One of our cubes swings an arm through 180 degrees, and this is the piece that turns on its front. Children will hold it against the servo, which stalls at 0.05 N m.

It turns in a round recess, 2.2 deep, 20.4 across at the mouth and 20.2 at the floor. From the middle of that floor the output spline stands up 1.7. It has 20 teeth, 3.9 across the tips and 0.2 deep, and an M1.6 thread down its end, 4.8 deep. The horn must turn clear of the recess, and may stand up to 2 mm out of it, with whatever holds it, so that it can be seen and gripped. We need 1,000 a year.

The recess sets the span: 19.4 across leaves 0.4 all round. The horn has two arms that widen outward like a bow tie, so its angle can be read at a glance, except at the two ends of the swing: the arms are alike, so these look the same.

A toothed socket 1.4 deep, 0.05 clear of the spline all round, rests on the spline's end. That holds the horn 0.3 off the floor. At 2.4 thick it stands 0.5 out of the recess. Above the socket 1.0 mm is left, with a 1.8 hole, for an M1.6 screw to clamp. The hub is 6.8 across, so 1.4 of wall surrounds the teeth. Each arm has a 2.4 hole, 6.4 from the middle.

ABS is strong enough. If one arm takes the whole stall torque at its tip, that is 0.05 / 0.0097 = 5.2 N. Where the arm leaves the hub it is 5.1 x 2.4, and 7.4 mm of lever bends it there with about 3.7 MPa. Moulding forms the fine teeth at no extra work.

CAD program (OpenSCAD, mm):

```openscad
// Servo horn; z = 0 is its underside, 0.3 above the recess's floor.
// DRUM_FLOOR, HORN_Z and SPLINE_TOP count from the inner face of the cube's front.

$fn = 96;
eps = 0.01;

PLAY = 0.1;  // added across the spline for its socket, half on each side
WALL = 2.5;
SPLINE_D = 3.9;
DRUM_H = 6.0;
DRUM_RECESS = 2.2;
HORN_SPAN = 19.4;
HORN_HUB = 6.8;
HORN_T = 2.4;
DRUM_FLOOR = WALL + DRUM_H - DRUM_RECESS;
HORN_Z = DRUM_FLOOR + 0.3;
SPLINE_TOP = HORN_Z + 1.4;

// The servo's 20-tooth output spline.
module spline(z0, z1, grow = 0) {
    translate([0, 0, z0])
        linear_extrude(z1 - z0)
            polygon([
                for (k = [0:39])
                    let (r = (SPLINE_D + grow) / 2 - 0.2 * (k % 2), a = 9 * k)
                        [r * cos(a), r * sin(a)]
            ]);
}

module outline() {
    difference() {
        intersection() {
            union() {
                for (side = [-1, 1])
                    polygon([
                        [0, -1.6],
                        [side * HORN_SPAN / 2, -5.6],
                        [side * HORN_SPAN / 2, 5.6],
                        [0, 1.6]
                    ]);
                circle(d = HORN_HUB);
            }
            circle(d = HORN_SPAN);
        }
        for (x = [-6.4, 6.4])
            translate([x, 0])
                circle(1.2);
    }
}

module horn() {
    difference() {
        linear_extrude(HORN_T)
            outline();
        spline(-eps, SPLINE_TOP - HORN_Z, PLAY);
        translate([0, 0, -eps])
            cylinder(d = 1.8, h = HORN_T + 2 * eps);
    }
}

horn();
```
